A buyer should be able to push a pool hose into its fitting until it clicks, and free it again without tools. Design the catch. The hose's cuff is 45 mm in diameter, with a groove from 3.3 to 6.95 mm below the fitting's mouth and 39 mm across at its bottom. The fitting's bore is 45.3 mm there and has two opposite windows through its wall, which is 3.9 mm thick, each 13.8 mm wide, from 3.5 to 7.1 mm below the mouth. The cuff can go 0.2 mm further in before it meets a stop. The catch goes over the end of the cuff into the groove before the hose is sold. It then holds against 45 N of water pressure and an occasional tug, in chlorinated water up to 40 °C, and gets pressed and released a few times a season. Volume is 150,000 a year.

The catch has to open over the cuff once and flex at every release, which suits PP. It is an open ring, 1.6 mm thick and 3.4 mm high, with a 12 mm gap. The gap lets it spread over the 45 mm cuff and close again when both sides are pressed.

Two barbs, 13 mm wide, stand 1.4 mm proud and fit the windows with 0.4 mm to spare on each side. Ring and barb together measure 3 mm, just the depth of the groove, so the barbs can be pressed in flush with the cuff. As drawn, though, fingers don't reach them: they lie 2.5 mm below the fitting's outside, in windows only 3.6 mm high, and have to go 1.4 mm deeper, so release without tools is not met. Before the ring is made, it must become 8 mm high, with the extra 4.6 mm in the crest of the barbs; groove, windows, cuff and fitting must grow by as much, and the fitting's wall must be hollowed to 2 mm round the windows.

The face toward the mouth is square and bears the pull: 45 N on about 36 mm² is 1.3 MPa. The other side slopes, so the hose pushes in without help. The click is not sure yet: on the way in, the groove's side at 3.3 mm pushes the ring, and the last 0.2 mm of travel brings it just level with the windows' edge at 3.5 mm, with nothing to spare. The windows must begin 3.2 mm below the mouth instead. The mould parts at the crest of the barbs and needs no slides. The gap lies a quarter turn from the barbs, which leaves both equally springy.

The part in CadQuery (millimetres):

```python
"""Hose ring. A C that springs over the cuff into its groove; z = 0 is the face that bears the pull."""

import math
import cadquery as cq

DRAFT = 1.0
HOSE_D = 45
RING_HEIGHT = 3.4
RING_THICK = 1.6
RING_BARB = 1.4
RING_BARB_WIDTH = 13
RING_GAP = 12


def tan(degrees):
    return math.tan(math.radians(degrees))


def revolved(profile):
    """A ring of (radius, z) corners, revolved about z."""
    return cq.Workplane("XZ").polyline(profile).close().revolve(360, (0, 0, 0), (0, 1, 0))


r = HOSE_D / 2 + 0.15
barbs = revolved(
    [(r - 1, 0), (r + RING_BARB, 0), (r + RING_BARB, -0.6), (r - 0.1, -RING_HEIGHT), (r - 1, -RING_HEIGHT)]
).intersect(
    cq.Workplane("XY", origin=(0, 0, -RING_HEIGHT - 1))
    .box(60, RING_BARB_WIDTH, RING_HEIGHT + 2, centered=(True, True, False))
)
ring = revolved(
    [(r - RING_THICK, 0), (r, 0), (r - 0.06, -RING_HEIGHT), (r - RING_THICK + 0.06, -RING_HEIGHT)]
).union(barbs)

# The gap widens downward by the draft
top = RING_GAP / 2
bottom = top + (RING_HEIGHT + 2) * tan(DRAFT)
gap = (
    cq.Workplane("XZ")
    .polyline([(-top, 1), (top, 1), (bottom, -RING_HEIGHT - 1), (-bottom, -RING_HEIGHT - 1)])
    .close()
    .extrude(-(r + 1))
)

result = ring.cut(gap)
```
